A log grapple hangs from this part, is turned by it and gets its jaw oil through it. Heights are in mm above the 20 mm cross bolt that holds it in the grapple's 40.2 mm socket. Two G1/4 fittings screw in from opposite sides at 42. A housing with a 40 mm bore and a shaft seal surrounds it from 55. A thrust bearing, 40 × 60, supports it from below at 96. From 96 to 136 eight vanes, 6.95 thick and 15 high, each on two 4 mm springs, follow a track of radii 38 to 44. Above, a 36 mm bore closes at 186.5; oil enters it at 160 and 173, parted by three seals for grooves 3.2 wide and 28.5 across. It carries 10 kN and 280 N·m at 170 bar. We build 300 a year.

Rotor and shaft are one piece of heat-treated 42CrMo4, so no key or spline has to carry the torque. It is turned, drilled and slotted, hardened where the shaft seal runs, then ground.

The rotor is 75.6 mm across and 39.96 mm high, which leaves 0.02 mm at each face. Oil bends the teeth between the slots both ways, so each 7 mm slot ends in a 9 mm reamed hole instead of sharp corners.

Two 9 mm bores, 13 mm apart, lead from the two ring grooves to the fittings and leave 4 mm of wall between them. They run the full length for straight drilling and must be plugged at the top and above the cross hole. At that hole 489 mm² remains, so 10 kN gives 20 MPa. A ramped lower end and countersunk hole mouths let the shaft seal pass undamaged.

The part in build123d (millimetres):

```python
"""Rotator shaft. z = 0 at its lower end, 24 below the cross bolt's axis. Each gallery feeds one oilway, and each oilway one nipple.
The constants in _Z are heights in the whole grapple, whose zero lies 642 below the cross bolt's axis; SHAFT_Z is taken off them."""

from math import cos, radians, sin, tan
from build123d import *

UP = (Align.CENTER, Align.CENTER, Align.MIN)
LEAD = 1
SEAL_LEAD_L = 3  # with LEAD, the 18 degree ramp that a seal climbs
RUN = 0.05  # play of oiled running fits
PORT_D = 13.157
PORT_DRILL = 11.8
CROSS_BOLT_Z = 642
CROSS_HOLE_D = 20
HEAD_TURN = 8
STATOR_Z = 738
STATOR_H = 40
CAM_MINOR = 38
ROTOR_D = 2 * CAM_MINOR - 0.4
SPOT_D = 21
SHAFT_Z, SHAFT_L, SHAFT_D, JOURNAL_D = 618, 209, 40, 36  # shaft end: 40 with a 20 cross pin
SIDE_PLAY = 0.02
ROTOR_Z, ROTOR_H = STATOR_Z + SIDE_PLAY, STATOR_H - 2 * SIDE_PLAY
VANES = 8
SLOT_W = 7
SLOT_R = 21.5
ROOT_D = 9  # the oil bends the rotor's teeth both ways, so each slot ends in a reamed hole
ROOT_R = SLOT_R + ROOT_D / 2
SPRING_HOLE_D = 4.3
SPRING_PITCH = 22
SPRING_SEAT_R = 14
GALLERY_Z, GALLERY_D, GALLERY_W = (802, 815), 31, 5
SWIVEL_SEAL_Z, SWIVEL_SEAL_D, SWIVEL_SEAL_W = (795.5, 808.5, 821.5), 28.5, 3.2  # ISO 7425-1
OILWAY_D = 9
OILWAY_X = 6.5
NIPPLE_Z, NIPPLE_SEAT, NIPPLE_THREAD, NIPPLE_DEPTH = 684, 17, 10.5, 12.7


def polar(r, angle):
    return r * cos(radians(angle)), r * sin(radians(angle))


def round_step(d, z0, z1, mode=Mode.ADD):
    """A round length on the piece's z axis."""
    with Locations((0, 0, min(z0, z1))):
        Cylinder(d / 2, abs(z1 - z0), align=UP, mode=mode)


def ring_groove(d0, d1, z0, width):
    """A square groove between two diameters."""
    with BuildSketch(Plane.XZ) as section:
        with Locations((min(d0, d1) / 2, z0)):
            Rectangle(abs(d1 - d0) / 2, width, align=(Align.MIN, Align.MIN))
    revolve(section.sketch, Axis.Z, mode=Mode.SUBTRACT)


def drilled(at, along, d, depth, point=140):
    """A drilled hole of that full depth, with the drill's point under it."""
    with Locations(Plane(at, z_dir=along)):
        Cylinder(d / 2, depth, align=UP, mode=Mode.SUBTRACT)
        if point < 180:
            with Locations((0, 0, depth)):
                Cone(d / 2, 0, d / 2 / tan(radians(point / 2)), align=UP, mode=Mode.SUBTRACT)


def countersunk(at, along, d, depth):
    """A 45 degree mouth that opens from that diameter."""
    with Locations(Plane(at, z_dir=along)):
        Cone(d / 2, d / 2 + depth, depth, align=UP, mode=Mode.SUBTRACT)


def rims(builder, *places):
    """The round edges about the z axis at these (diameter, z)."""
    circles = builder.edges().filter_by(GeomType.CIRCLE)
    return [e for e in circles for d, z in places if abs(2 * e.radius - d) < 0.01 and (e.arc_center - Vector(0, 0, z)).length < 0.01]


VANE_ANGLES = [HEAD_TURN + 360 / VANES * (k + 0.5) for k in range(VANES)]
SPRING_Z = [STATOR_Z + (STATOR_H + way * SPRING_PITCH) / 2 for way in (-1, 1)]

rotor_z = ROTOR_Z - SHAFT_Z
with BuildPart() as shaft:
    Cone((SHAFT_D - RUN) / 2 - LEAD, (SHAFT_D - RUN) / 2, SEAL_LEAD_L, align=UP)
    round_step(SHAFT_D - RUN, SEAL_LEAD_L, rotor_z)
    round_step(ROTOR_D, rotor_z, rotor_z + ROTOR_H)
    round_step(JOURNAL_D - RUN, rotor_z + ROTOR_H, SHAFT_L)
    chamfer(rims(shaft, (JOURNAL_D - RUN, SHAFT_L)), LEAD)
    for z in GALLERY_Z:
        ring_groove(GALLERY_D, JOURNAL_D, z - SHAFT_Z - GALLERY_W / 2, GALLERY_W)
    for z in SWIVEL_SEAL_Z:
        ring_groove(SWIVEL_SEAL_D, JOURNAL_D, z - SHAFT_Z - SWIVEL_SEAL_W / 2, SWIVEL_SEAL_W)
    with BuildSketch(Plane.XY.offset(rotor_z)):
        with PolarLocations(ROOT_R, VANES, VANE_ANGLES[0]):
            Circle(ROOT_D / 2)
            Rectangle(CAM_MINOR, SLOT_W, align=(Align.MIN, Align.CENTER))
    extrude(amount=ROTOR_H, mode=Mode.SUBTRACT)
    for angle in VANE_ANGLES:
        for z in SPRING_Z:
            drilled((*polar(ROOT_R, angle), z - SHAFT_Z), (*polar(-1, angle), 0), SPRING_HOLE_D, ROOT_R - SPRING_SEAT_R)
    drilled((-SHAFT_D, 0, CROSS_BOLT_Z - SHAFT_Z), (1, 0, 0), CROSS_HOLE_D, 2 * SHAFT_D)
    for way, z in zip((-1, 1), GALLERY_Z):
        drilled((way * OILWAY_X, 0, 0), (0, 0, 1), OILWAY_D, SHAFT_L)
        drilled((way * OILWAY_X, 0, z - SHAFT_Z), (way, 0, 0), GALLERY_W - 0.5, JOURNAL_D)
        seat = (way * NIPPLE_SEAT, 0, NIPPLE_Z - SHAFT_Z)
        for d, z in ((SPOT_D, NIPPLE_Z), (CROSS_HOLE_D, CROSS_BOLT_Z)):  # the shaft seal passes over both mouths
            countersunk((way * NIPPLE_SEAT, 0, z - SHAFT_Z), (way, 0, 0), d, SHAFT_D / 2 - NIPPLE_SEAT)
        drilled(seat, (-way, 0, 0), PORT_D, NIPPLE_THREAD, 180)
        drilled(seat, (-way, 0, 0), PORT_DRILL, NIPPLE_DEPTH)

result = shaft.part
```
